Please design the frame that joins front axle and rear pivot inside a mowing robot's plastic tub. It lies on the tub's floor at both ends and bridges the battery bay. Datum: above the front axle's middle, x rearward.

- Axle: M6 bolts at x −26 and 24, y ±70; a 16 mm cable tube at 0, 0.
- Pivot: 52 mm barrel at x 390, four M6 on a 70 mm circle, at 0, 90, 180 and 270°.
- Battery box below: 4 mm rivets at x 125 and 225, y ±42. Its M16 connector: 256, 4.
- Circuit board above, 170 × 140, centred at x 125. M3 points from its centre: −80, 0 and 80 by ±65; −66, −18; 66, −26.
- Tracker: M4 at x 305, y ±42.

Rear wheel arches leave 176 mm of width. Reckon with 300 N at mid-span on a bump. Damp air, 150 a year.

The frame is a beam over 390 mm that also serves as a mounting plate. One piece of 3 mm 5052 does both: laser cut with its holes, then bent into a shallow channel. The alloy bends well and stands damp.

The channel is 170 mm wide, which fits between the arches, and 473 mm long, so it reaches past both sets of bolts. Its 26 mm upstands do the work. 300 N at mid-span makes 29 Nm, or about 26 MPa and 0.2 mm of sag. A flat plate of the same sheet would sag 14 mm.

The upstands point upward, so the base lies flat on the floor and the battery box rivets on from below. The board fits between them.

Board and tracker holes are sized for clinched standoffs and nuts, which need no access from underneath once the frame is in the tub. The upstands' corners are rounded to 8 mm.

The model, in CadQuery:

```python
"""Frame. The origin lies on the base's underside, 200 mm behind the front axle's middle; x runs rearward."""

import math
import cadquery as cq

FRONT_X = -200
REAR_X = 190
SHEET = 3
BEND_R = 4
FRAME_ENDS, FRAME_HALF, FRAME_HIGH = (-235, 238), 85, 26
PACK_X = -25
BOX_RIVETS = [(x, y) for x in (-50, 50) for y in (-42, 42)]
PACK_PLUG = (56, 4)
PACK_PLUG_D = 16
BOARD_X = -75
BOARD_HOLES = [(x, y) for x in (-80, 0, 80) for y in (-65, 65)] + [(-66, -18), (66, -26)]
TRACKER_X = 105
TRACKER_EAR = 42
BRACKET_Y = 70
BRACKET_BOLTS = (-26, 24)
RISER_D = 16
PIVOT_D = 52
PIVOT_PCD = 70
CLEAR = {3: 3.4, 4: 4.5, 5: 5.5, 6: 6.6, 8: 8.5}


def polar(r, degrees):
    return r * math.cos(math.radians(degrees)), r * math.sin(math.radians(degrees))


def circle_of(pcd, count, start=0):
    return [polar(pcd / 2, start + k * 360 / count) for k in range(count)]


def channel(plane, half, high, t, r):
    """The section of a U, bent from sheet."""
    bend = r + t
    return (
        plane.moveTo(-half, high)
        .lineTo(-half, bend)
        .tangentArcPoint((bend - half, 0), relative=False)
        .lineTo(half - bend, 0)
        .tangentArcPoint((half, bend), relative=False)
        .lineTo(half, high)
        .lineTo(half - t, high)
        .lineTo(half - t, bend)
        .tangentArcPoint((half - bend, t), relative=False)
        .lineTo(bend - half, t)
        .tangentArcPoint((t - half, bend), relative=False)
        .lineTo(t - half, high)
        .close()
    )


FRAME_BOLTS = [(FRONT_X + x, side * BRACKET_Y) for side in (-1, 1) for x in BRACKET_BOLTS]
PIVOT_BOLTS = [(REAR_X + x, y) for x, y in circle_of(PIVOT_PCD, 4)]

part = (
    channel(cq.Workplane("YZ").workplane(offset=FRAME_ENDS[0]), FRAME_HALF, FRAME_HIGH, SHEET, BEND_R)
    .extrude(FRAME_ENDS[1] - FRAME_ENDS[0])
    .edges("|Y and >Z")
    .fillet(8)
)
for points, d in (
    (FRAME_BOLTS + PIVOT_BOLTS, CLEAR[6]),
    ([(REAR_X, 0)], PIVOT_D + 0.5),
    ([(FRONT_X, 0)], RISER_D + 0.5),
    ([PACK_PLUG], PACK_PLUG_D + 0.3),
    ([(BOARD_X + x, y) for x, y in BOARD_HOLES], 4.2),  # M3 clinch standoffs
    ([(PACK_X + x, y) for x, y in BOX_RIVETS], 4.2),
    ([(TRACKER_X, side * TRACKER_EAR) for side in (-1, 1)], 5.4),  # M4 clinch nuts
):
    part = part.cut(cq.Workplane("XY").pushPoints(points).circle(d / 2).extrude(SHEET))

result = part
```
